- Joins the spinning magnet ring of a drone motor to its shaft, and gives the propeller its seat.
- Datum: the motor's axis; z = 0 at the motor's sole.
- Shaft: 5.025 mm press seat above a 6.6 mm collar that ends at z = 24.6.
- Ring: 36.5 mm outside, 33.5 mm bore, top at z = 23.8.
- Fourteen magnets line that bore, each 21 degrees wide and 1 mm thick, tops at z = 22.1. They need even spacing.
- Still parts inside: a 31 mm stator up to z = 22.1, windings up to z = 23.9.
- Propeller: sits at z = 29 on a face at least 12 mm across.
- 0.58 N m at full thrust; up to 20,000 rpm unloaded.
- Hot windings need air through the top.
- 4,000 a year.

At 20,000 rpm, ring, bore and propeller seat have to run true to each other. I turn the cap from 7075-T6 bar, then mill its windows and anodise it.

A 33.46 mm spigot centres the ring and leaves 0.04 mm for adhesive, while the rim sits on the ring's top. The spigot ends in fourteen teeth. The gaps between them are 21.4 degrees wide, so each magnet drops into its place without a jig.

The underside lies at z = 24.6: it rests on the shaft's collar and clears the windings by 0.7 mm. From there a 5 mm bore rises to a 13 mm propeller seat.

Ten windows between five pairs of spokes let the air through. Each spoke is 1.3 mm wide and passes only 0.58 / 0.016 / 10 = 3.6 N at the rim. The top slopes up to the hub, so the spokes grow deeper inward. Window corners have 1.3 mm radii against cracks.

The part in build123d (millimetres):

```python
"""Bell cap."""

import math
from build123d import *

GLUE_GAP = 0.04
POLES = 14
MAGNET_ARC = 21
BELL_D = 36.5
RING_WALL = 1.5
RIM_Z = 23.8
RIM_TOP = 25.9
RING_BORE = BELL_D - 2 * RING_WALL
SPIGOT_Z, CAP_ROOM_D, CAP_UNDER_Z, CROWN_Z, BOSS_D, PROP_Z = 22.1, 31.8, 24.6, 28, 14, 29
COMB_Z, SEAT_ARC = 20.9, MAGNET_ARC + 0.4  # the cap's spigot ends in teeth, which space the magnets
SPOKE_PAIRS, SPOKE_W, SPOKE_GAP, WINDOW_RADII, WINDOW_CORNER = 5, 1.3, 4.6, (7.8, 16), 1.3
WINDOW_Z = CAP_UNDER_Z - 0.2  # the windows run out in the spigot's wall
LEAD_IN = 0.3
PROP_BORE = 5


def polar(radius, angle):
    return radius * math.cos(math.radians(angle)), radius * math.sin(math.radians(angle))


def outline(corners, radius=0):
    """A polygon with round corners; a corner's third number is its own radius."""
    corners = [c for k, c in enumerate(corners) if c[:2] != corners[k - 1][:2]]
    if sum(a[0] * b[1] - a[1] * b[0] for a, b in zip(corners, corners[1:] + corners[:1])) < 0:
        corners = corners[::-1]
    with BuildSketch() as shape:
        Polygon(*[c[:2] for c in corners], align=None)
        for x, y, *own in corners:
            if size := own[0] if own else radius:
                fillet(shape.vertices().sort_by_distance((x, y, 0))[0], size)
    return shape.sketch


def half_section(corners, radius=0):
    """The (radius, height) section of a round piece, standing in XZ."""
    return Plane.XZ * outline(corners, radius)


def cap_outside():
    """(radius, height) from the spigot that enters the ring, over the rim and crown, to the propeller's seat."""
    spigot, r = (RING_BORE - GLUE_GAP) / 2, BELL_D / 2
    return [(spigot - LEAD_IN, COMB_Z), (spigot, COMB_Z + LEAD_IN), (spigot, RIM_Z), (r, RIM_Z), (r, RIM_TOP - 1), (r - 1, RIM_TOP), (BOSS_D / 2 + 0.5, CROWN_Z), (BOSS_D / 2 - 0.5, PROP_Z)]


def cap_windows():
    """The ten windows between five pairs of spokes."""
    with BuildSketch() as windows:
        Circle(WINDOW_RADII[1])
        Circle(WINDOW_RADII[0], mode=Mode.SUBTRACT)
        with PolarLocations(BELL_D / 4, SPOKE_PAIRS), GridLocations(0, SPOKE_GAP + SPOKE_W, 1, 2):
            Rectangle(BELL_D / 2, SPOKE_W, mode=Mode.SUBTRACT)
        fillet(windows.vertices(), WINDOW_CORNER)
    return windows.sketch


bore = PROP_BORE / 2
inside = [(bore, PROP_Z), (bore, CAP_UNDER_Z + LEAD_IN), (bore + LEAD_IN, CAP_UNDER_Z), (CAP_ROOM_D / 2, CAP_UNDER_Z), (CAP_ROOM_D / 2, COMB_Z)]
with BuildPart() as cap:
    revolve(half_section(cap_outside() + inside))
    extrude(Pos(Z=WINDOW_Z) * cap_windows(), PROP_Z - WINDOW_Z, mode=Mode.SUBTRACT)
    seat = outline([polar(r, side * SEAT_ARC / 2) for r, side in ((BOSS_D, -1), (BELL_D, -1), (BELL_D, 1), (BOSS_D, 1))])
    with BuildSketch(), PolarLocations(0, POLES):
        add(seat)
    extrude(amount=SPIGOT_Z, mode=Mode.SUBTRACT)

result = cap.part
```
